- Guides a sprung plunger that presses an ultrasonic probe on a pipe. It clamps to a rail and is moved along it by hand.
- Datum: the rail's middle. The plunger runs vertically, 26 mm in front of it.
- Rail: 20 x 20, with a slot 6.2 wide between lips 1.8 thick.
- Clamp: an M5 lever with a 14 mm hub, 21 mm to the right of the plunger, seen facing the rail. Its slot nut is 12 long, with a nose of the same length that stands 0.6 high between the lips. Pull 3 kN.
- Ball-spline nut: 12 across, from 16 below the datum to 5 above. Its lowest 4 mm stay free for a bellows.
- Spring: 9 across, up to 14 N, pushing up against a stop 52 above the datum. A 9 mm washer travels under it.
- Rain and couplant.
- 120 a year.

Nut, spring and clamp want one stiff piece, so I mill it from 6061-T6 bar and anodise it.

The lower body is 19 mm square and leaves 3.5 mm of wall round the spline nut's 12 mm bore. It ends 12 below the datum, so the nut stands 4 mm out for the bellows. Above, a round column of 17 mm has a 9.5 mm bore for spring and washer, closed by a 2 mm roof that is the spring's stop.

A plate 7 mm thick reaches sideways to the lever, whose hub clears the body by 4.5 mm. A rib, 6 wide and 1.7 high, runs in the slot and keeps the post square; it is lower than the lips and stops 0.1 mm short of the slot nut. An M3 set screw holds the spline nut from the rail's side. The body is closed round the nut: a window that reached even 1 mm above it would let rain and couplant run into its balls. The bellows still has to breathe, through the nut and the bore above it, so a 2 mm vent opens that bore 8 mm above the datum, its edge 2 mm above the nut. I drill it in the front, as the probe's lead runs close to the side away from the lever. A stick-on waterproof vent membrane, 10 mm across, covers it on a flat 16 mm wide.

CAD program (FreeCAD, mm):

```python
"""Left post."""

import FreeCAD as App
import Part
from FreeCAD import Vector
import math

CLEAR = {2: 2.4, 3: 3.4, 4: 4.5, 5: 5.5}  # clearance holes
LEAD = 0.3  # lead-in chamfer of bores and shaft ends
EDGE = 0.5  # chamfer round milled faces
RAIL = 20  # 20 x 20 profile with slot 6
NUT_L = 12
PLATE_T = 7
RIB_W = 6
RIB_H = 1.7
NUT_ROOM = NUT_L / 2 + 0.1
POST_OUT, POST_SQUARE, POST_CORNER, POST_D, POST_LOW, POST_SHOULDER, POST_TOP = 26, 19, 1.5, 17, -12, 19, 54
POST_LEVER, POST_PLATE_END, POST_PLATE_H, POST_BLEND, POST_EDGE = 21, 28, 18, 3.2, 1
POST_VENT = (2, 8)  # bore, height; a stick-on membrane 10 across covers it
SPLINE_NUT_D = 12
SPLINE_NUT_L = 21
SPLINE_PROUD = 4
POST_BORE = 9.5
POST_ROOF = 2
Y = Vector(0, 1, 0)
Z = Vector(0, 0, 1)


def hole(at, out, d, depth, lead=LEAD):
    inward = out * -1
    tool = Part.makeCylinder(d / 2, depth, Vector(*at), inward)
    if lead:
        tool = tool.fuse(Part.makeCone(d / 2 + lead, d / 2, lead, Vector(*at), inward))
    return tool


def rib(x0, x1):
    """Runs in the rail's slot and keeps a carriage square; it ends beside the slot nut's nose, so that the nut bears on the lips alone."""
    return Part.makeBox(x1 - x0, RIB_H, RIB_W, Vector(x0, -RAIL / 2, -RIB_W / 2))


def make_post():
    """Clamps to the rail's -Y face, the lever on its -X side."""
    h, side = RAIL / 2, POST_SQUARE / 2
    front = -h - PLATE_T
    low, high = -POST_OUT - side, -POST_OUT + side

    plan = [
        (-side + POST_CORNER, low),
        (side - POST_CORNER, low),
        (side, low + POST_CORNER),
        (side, high),
        (-side, high),
        (-side, low + POST_CORNER),
    ]
    plan = Part.makePolygon([Vector(x, y, POST_LOW) for x, y in plan + plan[:1]])
    post = Part.Face(plan).extrude(Z * (POST_SHOULDER - POST_LOW))
    post = post.common(Part.makeCone(
        POST_D / 2 + LEAD + POST_SHOULDER - POST_LOW, POST_D / 2 + LEAD, POST_SHOULDER - POST_LOW,
        Vector(0, -POST_OUT, POST_LOW)))

    shaft = Part.makeCylinder(POST_D / 2, POST_TOP - POST_SHOULDER, Vector(0, -POST_OUT, POST_SHOULDER))
    shaft = shaft.makeChamfer(POST_EDGE, [e for e in shaft.Edges if e.CenterOfMass.z > POST_TOP - 0.01])

    z = -POST_PLATE_H / 2
    blend_start = Vector(-side - POST_BLEND, front, z)
    blend_end = Vector(-side, front - POST_BLEND, z)
    r = POST_BLEND * (1 - math.sqrt(0.5))
    blend = Part.Arc(blend_start, Vector(-side - r, front - r, z), blend_end).toShape()
    outline = Part.makePolygon([
        blend_end,
        Vector(-side, -POST_OUT, z),
        Vector(side, -POST_OUT, z),
        Vector(side, -h, z),
        Vector(-POST_PLATE_END, -h, z),
        Vector(-POST_PLATE_END, front, z),
        blend_start,
    ])
    plate = Part.Face(Part.Wire([blend] + outline.Edges)).extrude(Z * POST_PLATE_H)
    plate = plate.makeChamfer(POST_CORNER, [
        e for e in plate.Edges
        if e.CenterOfMass.x < -POST_PLATE_END + 0.01 and abs(e.CenterOfMass.z) > POST_PLATE_H / 2 - 0.01
    ])

    post = post.multiFuse([shaft, plate, rib(NUT_ROOM - POST_LEVER, side)]).removeSplitter()
    for tool in (
        hole((-POST_LEVER, front, 0), -Y, CLEAR[5], PLATE_T, 0),
        hole((0, -POST_OUT, POST_LOW), -Z, SPLINE_NUT_D, SPLINE_NUT_L - SPLINE_PROUD, EDGE),
        hole((0, -POST_OUT, POST_LOW), -Z, POST_BORE, POST_TOP - POST_ROOF - POST_LOW, 0),
        hole((0, -POST_OUT - side, POST_VENT[1]), -Y, POST_VENT[0], side, 0),  # lets the bellows breathe, above the spline nut
        hole((0, RIB_H - h, 0), Y, 3, POST_OUT - h, 0),  # set screw for the spline nut
    ):
        post = post.cut(tool)
    return post.removeSplitter()


result = make_post().mirror(Vector(0, 0, 0), Vector(1, 0, 0))
Part.show(result)
```
